The core of a refuse grab is an upright tube. It holds a pump motor above and an oil tank below, and the grab's ribs stand round it. Datum: the grab's axis and the top of its lid, heights downward.

- Top flange's underside at 57 mm; tank floor at 1291 mm.
- Six pairs of ribs, at 0° and every 60°, 190 mm clear within a pair; each rib is 16 mm thick. Their inner edges stand 369 mm from the axis, where they meet the tube's outside.
- A tank ring, its top at 802 mm, is welded inside.
- Access to a filter at 150°, from 330 to 730 mm, under a screwed hatch.
- Hoses leave at 90°, about 420 mm down.
- A plug box at 270° has M8 fixings at 300 and 620 mm; its cables enter behind it.
- Wash water must not stand on the ring.
- Hanging load 8 t. 12 a year.

The ribs' inner edges, 369 mm out and 95 mm off centre, meet a circle of 762 mm, so that is the outside diameter. A wall of 9.5 mm in S355 carries 78 kN on 18,500 mm² where most windows meet, only 4.2 MPa. The thickness serves the welds to twelve ribs and gives M8 threads something to hold.

At one a month, plate is the simple way: cut the windows by laser in the flat, roll the sheet and weld one seam. The length is 1234 mm.

Between neighbouring pairs of ribs, 26° of the tube is free, but every window stays at 24° or less. Windows of the full 26° would leave only 0.3 mm of tube beside the ribs, so the ribs' outside welds would have nothing to lie on there, over 350 mm at 90° and 90 mm at 270°. At 24° there are 7 mm on each side for the weld. The filter's window is 21° wide and 410 mm high, with a tapped hole above and below for its hatch. The hoses get 24° by 350 mm, and the plug box a small window behind it. Two more low windows are at 210° and 270°. A 12 mm hole just above the ring lets water out.

CAD program (OpenSCAD, mm):

```openscad
// Grab tube.

$fn = 96;

T10 = 9.53;
T25 = 25.4;
T32 = 31.75;
BODY_D = 762;
BODY_HIGH = 1234;
BODY_BORE = BODY_D - 2 * T10;
BODY_TOP = -T32 - T25;
BODY_FN = 360;
FILTER_ANGLE = 150;  // over filler and filter
HATCH_ARC = 24;
HATCH_FOOT = -770;
HATCH_HIGH = 480;
HATCH_LAP = 35;
GRAB_PLATE_ANGLE = 210;
BODY_WINDOWS = [
    [270, 24, -730, 90],
    [270, 8, -490, 60],
    [90, 24, -560, 350],
    [GRAB_PLATE_ANGLE, 20, -700, 130],
    [FILTER_ANGLE, HATCH_ARC - 3, HATCH_FOOT + HATCH_LAP, HATCH_HIGH - 2 * HATCH_LAP]
];  // angle, arc, foot, height
HATCH_HOLES = [HATCH_LAP / 2, HATCH_HIGH - HATCH_LAP / 2];  // heights above the hatch's foot
GRAB_BOX_H = 320;
GRAB_BOX_Z = -460;
TANK_Z = -802;
eps = 0.1;

module tube() {
    translate([0, 0, BODY_TOP - BODY_HIGH])
        difference() {
            cylinder(d = BODY_D, h = BODY_HIGH, $fn = BODY_FN);
            translate([0, 0, -eps])
                cylinder(d = BODY_BORE, h = BODY_HIGH + 2 * eps, $fn = BODY_FN);
        }
}

module window(angle, arc, foot, high) {
    rotate([0, 0, angle - arc / 2])
        rotate_extrude(angle = arc, $fn = BODY_FN)
            translate([BODY_D / 2 - 2 * T10, foot])
                square([4 * T10, high]);
}

// Threads stand at their major diameter.
module drill(angle, z, d) {
    rotate([0, 0, angle])
        translate([BODY_D / 2 + eps, 0, z])
            rotate([0, -90, 0])
                cylinder(d = d, h = T10 + 1 + eps);
}

difference() {
    tube();

    for (w = BODY_WINDOWS)
        window(w[0], w[1], w[2], w[3]);

    // grab box
    for (s = [-1, 1])
        drill(270, GRAB_BOX_Z + s * GRAB_BOX_H / 2, 8);

    // hatch
    for (z = HATCH_HOLES)
        drill(FILTER_ANGLE, HATCH_FOOT + z, 8);

    // drain
    drill(90, TANK_Z + 7, 12);
}
```
